This shaft carries the torch clamp of a welding carriage and is turned by a worm wheel to tilt the torch. Measured in mm from its front end, a split clamping hub, lined with a slit phenolic bush of 12 mm bore, grips it from 0 to 19. Sintered bushes of 12 mm bore support it from 20 to 26 and from 47.6 to 53.6, and the end of another shaft stands at 54.5. The wheel, also of 12 mm bore, sits from 33.5 to 47.5 with 0.1 mm of end play in all, and has a 3 mm cross hole at 44.5. The torch weighs 30 N, hangs 20 mm ahead of the front end, and twists or bends the shaft with up to 3 N m, depending on how the machine stands. Make 300 a year.

The hub's lining, the bushes and the wheel all have a bore of 12 mm, so the shaft can be one plain diameter. It needs no shoulder, because the wheel is already held between two faces and a cross pin ties the shaft to it. The whole shaft then slides in from one end.

It is 11.97 mm in diameter, which gives running play in the bushes and still lets the hub grip. At 53.5 mm it all but fills the rear bush and stays 1 mm off the other shaft. A 3 mm hole at 44.5 mm takes the pin, which bears 3 N m / 12 mm = 250 N on each side.

The torch hangs 43 mm ahead of the front bush's middle, which gives 30 × 43 = 1,290 N mm. The 3 N m of bending is worse: 3,000 / 168 mm³ = 18 MPa. Strength therefore doesn't decide the material. C45 gives a hard-wearing surface in the bushes. The shaft is turned, drilled in a jig and blackened.

CAD program (build123d, mm):

```python
"""Adjuster shaft."""

from collections import namedtuple
from math import radians, tan
from build123d import *

Y = Vector(0, 1, 0)
Z = Vector(0, 0, 1)
EDGE = 0.4  # lead-in on shaft ends and bores
WEAVE_PIN = 7
ADJUSTER_SHAFT_START, ADJUSTER_SHAFT_STEPS = -37.5, [(11.97, 53.5)]
DRILL_POINT = 140
Cut = namedtuple("Cut", "kind d depth")
Boring = namedtuple("Boring", "at along cuts through point")


def hole(at, along, *cuts, through=False, point=DRILL_POINT):
    return Boring(Vector(at), along, [Cut(*cut) for cut in cuts], through, point)


def hole_tools(boring):
    """The room that each tool leaves in a hole."""
    plane = Plane(boring.at, z_dir=boring.along)
    widest = max(boring.cuts, key=lambda cut: cut.d * (cut.kind != "groove"))
    for kind, d, depth in boring.cuts:
        if kind == "sink":
            yield Solid.make_cone(d / 2, 0.5, d / 2 - 0.5, plane)
        elif kind == "groove":
            yield Solid.make_cylinder(d / 2, clip_width(d) + 0.1, plane.offset(depth - clip_width(d) - 0.1))
        else:
            yield Solid.make_cylinder(d / 2, depth, plane)
        if kind == "drill" and not boring.through:
            yield Solid.make_cone(d / 2, 0, d / 2 / tan(radians(boring.point / 2)), plane.offset(depth))
    if widest.kind in ("ream", "bore") and widest.d >= 6:
        yield Solid.make_cone(widest.d / 2 + EDGE, widest.d / 2, EDGE, plane)


def drill(borings):
    for boring in borings:
        first, *rest = hole_tools(boring)
        add(first.fuse(*rest) if rest else first, mode=Mode.SUBTRACT)


def clip_width(d):
    return 1.2 if d > 23.5 else 1


def length(steps, count=None):
    return sum(step[1] for step in steps[:count])


def cross_hole(d, z, across, way=Y):
    return hole(Z * z - way * across / 2, way, ("drill", d, across), through=True)


ADJUSTER_SHAFT_HOLES = [cross_hole(3, WEAVE_PIN - ADJUSTER_SHAFT_START, 12)]


def outline(points):
    return Face(Wire.make_polygon([Vector(*p) for p in points]))


def step_line(steps, inside=False):
    """(radius, z) along a row of diameters, with a lead-in on every outer corner but a low shoulder's."""
    points, z, way = [], 0, -1 if inside else 1
    for k, (d, long) in enumerate(steps):
        r, edge = d / 2, min(EDGE, long / 3)
        first, last = k == 0, k == len(steps) - 1
        rises = lambda other: way * (d - steps[other][0]) > 3.2
        points += [(r - way * edge, z), (r, z + edge)] if first or rises(k - 1) else [(r, z)]
        z += long
        points += [(r, z - edge), (r - way * edge, z)] if (last and not inside) or (not last and rises(k + 1)) else [(r, z)]
    return points


def turned(steps, bore=(), top=False):
    """A stepped round along z. bore: its steps from z = 0, or from the top."""
    line = step_line(steps)
    revolve(Plane.XZ * outline([(0, 0), *line, (0, length(steps))]), Axis.Z)
    if bore:
        room = [(0, 0), *step_line(bore, inside=True), (0, length(bore))]
        if length(bore) >= length(steps):
            r = bore[-1][0] / 2
            room[-2:-1] = [(r, length(bore) - EDGE), (r + EDGE, length(bore))]
        revolve(Plane.XZ * outline([(r, length(steps) - z if top else z) for r, z in room]), Axis.Z, mode=Mode.SUBTRACT)


steps = ADJUSTER_SHAFT_STEPS
bore = ()
holes = ADJUSTER_SHAFT_HOLES

with BuildPart() as piece:
    turned(steps, bore)
    drill(holes)

result = piece.part
```
